This arm carries a sprung road wheel on the right side of a tracked robot. Take the pivot's axis and the arm's hull-side face as datum. The pivot runs in a hub tube with a 36.9 mm spigot, to be fixed into the arm; a 42 mm thrust washer runs on the spigot's end, level with the datum face. The wheel's axle lies 75 mm ahead and 34 mm below. It is pressed in from the hull side on a 24 mm pilot, and has a head 34 mm wide and 4 mm thick. A spring pin with an M8 screw sits 82 mm above the pivot. A fixed 12 mm stop pin, 42 mm above the pivot, must limit the swing to 21.6°, wheel upward. The frame is 1.5 mm inboard, and the wheel's inner face 14.4 mm outboard. At full travel the wheel pushes up with 1.8 kN, 60 mm outboard of the arm's middle. Mud and water reach it. Forty a year.

A flat plate fits the 14.4 mm between the datum face and the wheel, so I laser-cut the arm from 12.7 mm S355 and machine only its seats, the weld's bevel and a thread. It is a bell crank: one limb to the axle, one up to the spring.

The wheel's offset twists the lower limb with 1.8 kN x 60 mm = 108 N m. Between the two seats, on about 56 x 12.7 mm, that is 108,000 / (0.28 x 56 x 12.7²) = 43 MPa.

The hub is welded from the hull side, where no wheel passes. A 4 mm bevel takes the weld, and a recess 46 mm wide and 1 mm deep keeps its crown below the washer's face. The axle's head sinks into a 4.2 mm counterbore, clear of the frame. A curved slot, 12.4 mm wide, runs round the stop pin and ends the swing both ways, so one pin serves as both stops. The spring pin's hole is tapped M8.

CAD program (FreeCAD, mm):

```python
"""Right swing arm. The pivot's axis is the x axis, the front is -y and up is +z; x = 0 is the plate's middle, so the hull-side face lies at x = +6.35."""

import math
import FreeCAD as App
import Part
from FreeCAD import Vector

LEFT = Vector(1, 0, 0)
T13 = 12.7
BELT = 13
LUG = 18
ROAD_R = 60
ROAD_Z = LUG + BELT + ROAD_R
ARM_REACH, PIVOT_Z, LEVER, STOP_R, ARM_SWING = 75, 125, 82, 42, 21.6  # bell cranks with 30 mm of travel
ARM_HUB_SPIGOT = 37
WELD_BEVEL, WELD_RECESS = 4, (46, 1)  # the hub's weld fills this bevel, and its crown stays below the thrust face
ARM_END = 25
AXLE_PILOT = 24
AXLE_SEAT = (34.5, 4.2)


def polar(r, angle):
    return r * math.cos(math.radians(angle)), r * math.sin(math.radians(angle))


def rim(c, angle):
    """The point at this angle on circle c, (y, z, radius), on the plate's outer face."""
    y, z = polar(c[2], angle)
    return Vector(-T13 / 2, c[0] + y, c[1] + z)


def plate(edges):
    """A plate with this outline, drawn on its outer face."""
    return Part.Face(Part.Wire(edges)).extrude(LEFT * T13)


def tangent(a, b):
    """Direction of the outward normal of a belt that runs counterclockwise from circle a to circle b, each (u, v, radius)."""
    du, dv = b[0] - a[0], b[1] - a[1]
    return math.degrees(math.atan2(dv, du) - math.acos((a[2] - b[2]) / math.hypot(du, dv)))


def belt_plate(*circles):
    """The plate that a belt encloses round these circles, counterclockwise."""
    edges = []
    for before, here, after in zip(circles[-1:] + circles[:-1], circles, circles[1:] + circles[:1]):
        start, end = tangent(before, here), tangent(here, after)
        middle = start + (end - start) % 360 / 2
        edges.append(Part.Arc(rim(here, start), rim(here, middle), rim(here, end)).toShape())
        edges.append(Part.LineSegment(rim(here, end), rim(after, end)).toShape())
    return plate(edges)


def arc_slot(radius, start, end, width):
    """A round-ended slot along an arc about the pivot."""
    inner, outer = (0, 0, radius - width / 2), (0, 0, radius + width / 2)
    first, last = (*polar(radius, start), width / 2), (*polar(radius, end), width / 2)
    middle = (start + end) / 2
    return plate([
        Part.Arc(rim(outer, start), rim(outer, middle), rim(outer, end)).toShape(),
        Part.Arc(rim(outer, end), rim(last, end + 90), rim(inner, end)).toShape(),
        Part.Arc(rim(inner, end), rim(inner, middle), rim(inner, start)).toShape(),
        Part.Arc(rim(inner, start), rim(first, start - 90), rim(outer, start)).toShape(),
    ])


def bore(shape, at, d, depth):
    """Bores a hole at (y, z) from the hull-side face."""
    return shape.cut(Part.makeCylinder(d / 2, depth, Vector(T13 / 2, *at), -LEFT))


def axle_seat(shape, at):
    """The axle's pilot and sunk head, in a plate whose back is the hull-side face."""
    shape = bore(shape, at, AXLE_PILOT, T13)
    return bore(shape, at, *AXLE_SEAT)


axle, back, r = (-ARM_REACH, ROAD_Z - PIVOT_Z), T13 / 2, ARM_HUB_SPIGOT / 2
recess, sunk = WELD_RECESS[0] / 2, WELD_RECESS[1]

# a bell crank about its pivot
arm = belt_plate((*axle, ARM_END), (0, 0, 31))
arm = arm.fuse(belt_plate((0, 0, 31), (0, LEVER, 13), (-10, STOP_R, 19))).removeSplitter()
arm = arm.cut(arc_slot(STOP_R, 90 + 0.3, 90 + ARM_SWING - 0.3, 12.4))

hub_section = Part.makePolygon([
    Vector(back, 0, 0),
    Vector(back, recess, 0),
    Vector(back - sunk, recess, 0),
    Vector(back - sunk, r + WELD_BEVEL, 0),
    Vector(back - sunk - WELD_BEVEL, r, 0),
    Vector(back - T13, r, 0),
    Vector(back - T13, 0, 0),
    Vector(back, 0, 0),
])
arm = arm.cut(Part.Face(hub_section).revolve(Vector(0, 0, 0), LEFT, 360))
arm = axle_seat(arm, axle)
arm = bore(arm, (0, LEVER), 8, T13)

result = arm.removeSplitter()
Part.show(result)
```
